This wheel passes either motor or hand torque to the gear train of a valve actuator. It slides up 4.4 mm with its shaft to let go of the motor. Heights are from its seat on the shaft, in the lower position.

- Motor pinion: module 0.8, 20 teeth, 21.6 mm from the shaft, teeth from 7.7 to 10.4. It brings 0.55 N m and must be free after 2.2 mm of lift.
- Driven wheel: module 0.6, 46 teeth, 19.8 mm from the shaft, teeth from 4.6 to 7.6. It stays in mesh in both positions. Its 9.2 mm hub continues up to 15.8.
- Motor to driven wheel: 3.91 : 1 overall.
- Hand torque comes through a tolerance ring, 10 mm long for a 6 mm bore, which slips at 1.1 N m. Motor torque must not pass through that ring.
- A clip on the shaft sits at 10.4.
- Greased, inside a closed housing. 5,000 a year.

Two gears in one piece let the motor's torque, 0.55 x 34 / 20 = 0.94 N m, go from one set of teeth to the other without loading the slip ring. Both have straight walls along the shaft and the larger one is at the end, so the part can be pressed and sintered in steel with its teeth finished.

The lower gear has 20 teeth of module 0.6 and is 8.2 mm long. The driven wheel's teeth stay fully covered at rest and after the 4.4 mm lift, with 0.2 mm to spare. At 1.1 N m its tooth force is 1.1 / 0.006 = 183 N.

The upper gear has 34 teeth of module 0.8. It is only 2.2 mm thick, so it leaves the motor pinion after 2.2 mm. Its underside stands 0.6 mm above the driven wheel's teeth, and its 14.4 mm tip radius passes that wheel's hub by 0.8 mm.

The plain 6 mm bore takes the ring and leaves 2.25 mm of metal under the small teeth.

The model, in CadQuery:

```python
"""Clutch wheel. The motor drives straight through it; the handwheel drives it through a tolerance ring, which slips before the teeth suffer.
The seat on the shaft, from which the brief's heights are taken, is at z = 32 here."""

from math import acos, cos, degrees, pi, radians, sin, tan
import cadquery as cq

MOTOR_MESH = (0.8, 20, 34)
LOCK_MESH = (0.6, 20, 46)
THINNING = 0.06
CLUTCH_Z = (32, 40.2, 42.4)
SLIP_RING = (6, 10)


def polar(r, angle):
    return (r * cos(radians(angle)), r * sin(radians(angle)))


def gear(module, teeth, z0, z1):
    """Involute gear from z0 to z1, 20 degrees, with a tooth toward +x."""
    pitch, base = module * teeth / 2, module * teeth / 2 * cos(radians(20))
    root, tip = pitch - 1.25 * module, pitch + module
    involute = lambda r: tan(acos(base / r)) - acos(base / r)
    half = lambda r: degrees((pi / 2 - THINNING) / teeth + involute(pitch) - involute(r))
    low = max(base, root + 0.28 * module)
    radii = [low + (tip - low) * f for f in (0, 0.12, 0.35, 0.65, 1)]
    step = 360 / teeth
    outline = cq.Workplane("XY", origin=(0, 0, z0)).moveTo(*polar(low, -half(low)))
    for k in range(teeth):
        a = 360 * k / teeth
        rise = [polar(r, a - half(r)) for r in radii]
        fall = [polar(r, a + half(r)) for r in radii[::-1]]
        outline = (
            outline.spline(rise[1:], includeCurrent=True)
            .threePointArc(polar(tip, a), fall[0])
            .spline(fall[1:], includeCurrent=True)
            .threePointArc(polar(root, a + step / 2), polar(low, a + step - half(low)))
        )
    return outline.close().extrude(z1 - z0)


lock_gear = gear(LOCK_MESH[0], LOCK_MESH[1], CLUTCH_Z[0], CLUTCH_Z[1])
motor_gear = gear(MOTOR_MESH[0], MOTOR_MESH[2], CLUTCH_Z[1], CLUTCH_Z[2])

result = (
    lock_gear.union(motor_gear)
    .faces(">Z")
    .workplane(origin=(0, 0, 0))
    .hole(SLIP_RING[0])
)
```
